A driven conveyor roller rides on a beam that cylinders raise and lower beside a machine bed. Near each end of the beam, this part guides it and takes the level forces.

Datum: the bed's centre line at pit-floor level; x outward, z up.
- Bed: upright steel web, outer face at x 360.
- Beam guide: a block 189 mm wide over its bearing strips, centred at x 900. The strips span z 730 to 1,050 at mid-height and move 20 mm up and down. Total play: 1 mm.
- Load: 10.5 kN toward the bed, acting at the roller axis, z 1,245 at mid-height.
- The roller's underside comes down to z 1,100.
- On one side of the bed, a cable tray 290 mm wide rests on this part at z 550, from x 390 to 680.
- Eight a year, for a scale-laden pit.

The guide has to be held on both sides, so the part is an upright fork cut from 30 mm S355 plate and finished on the mill. It is welded to the bed web along a 230 mm edge.

- The slot is 190 mm wide, for 1 mm of play. It runs from z 690 to 1,070, so the strips stay inside it at both ends of the travel. The top keeps 30 mm from the lowered roller.
- The load acts above the guide and tips it. The top of the inner prong then takes 10.5 × 515/320 = 16.9 kN. At its root, 99 mm wide, that gives about 127 MPa.
- Both prongs widen downward, where the bending grows. Radii of 15 mm ease the slot's corners.
- A level shoulder at z 550 carries the cable tray.
- Four 8 mm holes hold the plate on the mill.

The part in OpenSCAD (millimetres):

```openscad
// Lift horn, drawn flat: x is the brief's x, y is its height z, and the plate's thickness runs along z.

$fn = 96;
eps = 0.01;

TOOLING_D = 8;

// Evenly spaced places about zero.
function row(count, pitch) = [for (k = [0 : count - 1]) (k - (count - 1) / 2) * pitch];

function grid(columns, x_pitch, rows, y_pitch, centre = [0, 0]) =
    [for (y = row(rows, y_pitch), x = row(columns, x_pitch)) centre + [x, y]];

WEB_FACE = 360;
SUPPORT_Y = 900;
LIFT = 20;
LIFT_TOP = 1050;
HORN_T = 30;
HORN_GAP = 190;
HORN_TOP = LIFT_TOP + LIFT;
HORN_FORK = 690;
HORN_FILLET = 15;
HORN_TOOLING = grid(2, 270, 2, 330, [SUPPORT_Y, 785]);
BRACKET_TOP = 550;

near = SUPPORT_Y - HORN_GAP / 2;
far = SUPPORT_Y + HORN_GAP / 2;

// The fork's gap, open at the top and rounded in its two bottom corners.
module fork_gap() {
    hull() {
        for (x = [near + HORN_FILLET, far - HORN_FILLET])
            translate([x, HORN_FORK + HORN_FILLET])
                circle(HORN_FILLET);
        translate([near, HORN_TOP])
            square([HORN_GAP, eps]);
    }
}

module horn_outline() {
    difference() {
        polygon([
            [WEB_FACE, 320], [1000, 470], [1115, HORN_FORK],
            [far + 60, HORN_TOP], [near - 60, HORN_TOP],
            [690, BRACKET_TOP], [WEB_FACE, BRACKET_TOP]
        ]);
        fork_gap();
    }
}

module lift_horn() {
    difference() {
        linear_extrude(HORN_T)
            horn_outline();

        // hold it on the mill
        for (p = HORN_TOOLING)
            translate([p[0], p[1], -eps])
                cylinder(d = TOOLING_D, h = HORN_T + 2 * eps);
    }
}

lift_horn();
```
